Inside a contactor, a fine coil lead must become a screw connection outside the moulded wall. Measure inward from the axis of the outside screw.
- Screw: M3 with a fork lug on top; its nut is held in the plastic below.
- Outside seat: 10 mm wide, 1.5 mm deep.
- Wall: from 6.8 to 9.2 mm inward, with an open slot in its rim 4.3 mm wide and 1.5 mm deep. A housing closes over the slot, so nothing may stand above it.
- Inside, the coil lead is soldered on; the bobbin begins 19 mm inward.
- Current: 0.65 A for a moment, then 0.065 A, at 230 V.
- A 50 N tug on the outside wire, or the turning of the screw, must not reach the solder joint.
- 12,000 a year.

The current is tiny, so holding fast matters more than copper section. A flat brass strip 1.5 mm thick fills the slot's depth and lies flush under the housing. It is 8 mm wide at both ends, with a 4 mm neck from 6.5 to 9.5 mm inward. The neck drops into the slot, and the shoulders on either side of the wall stop the strip moving in or out by more than about 0.3 mm. A 50 N tug puts 8 MPa in the 6 mm² neck. The neck's sides also take the turning force of the screw.

The 3.2 mm screw hole leaves 2.4 mm of brass each side. Inside, the strip ends 12 mm from the screw, giving a 2.5 mm long pad for the solder, well short of the bobbin.

It is one flat outline, so it is stamped, with corners rounded 0.75 mm, then tinned so that the lead solders easily. That rounding is too large for the four corners where the neck meets the shoulders: at the slot's edges it would take 0.3 mm from each end of the 3 mm neck, which leaves 2.4 mm for a 2.4 mm wall, so the neck would bind instead of dropping in. Those four corners are rounded only 0.3 mm, which takes 0.04 mm from each end and leaves the neck about 0.5 mm of play in all.

The model, in CadQuery:

```python
"""Coil terminal."""

import cadquery as cq

K_L = 66
COIL_TERMINALS = [(x, 39.5) for x in (-9, 9)]
COIL_TERMINAL_T = 1.5


def both_sides(points):
    """The right half of an outline, followed by its mirror image."""
    return [*points, *[(-x, y) for x, y in reversed(points)]]


wall = K_L / 2 - COIL_TERMINALS[0][1]
terminal = (
    cq.Workplane("XY")
    .polyline(both_sides([(4, 4), (4, wall), (2, wall), (2, wall - 3), (4, wall - 3), (4, wall - 5.5)]))
    .close()
    .extrude(-COIL_TERMINAL_T)
    .edges("|Z exc (<X or >X)")  # where the neck meets the shoulders
    .fillet(0.3)  # more would bind on the slot's edges
    .edges("|Z and (<X or >X)")
    .fillet(0.75)
    .faces(">Z")
    .workplane(origin=(0, 0, 0))
    .hole(3.2)
)

result = terminal
```
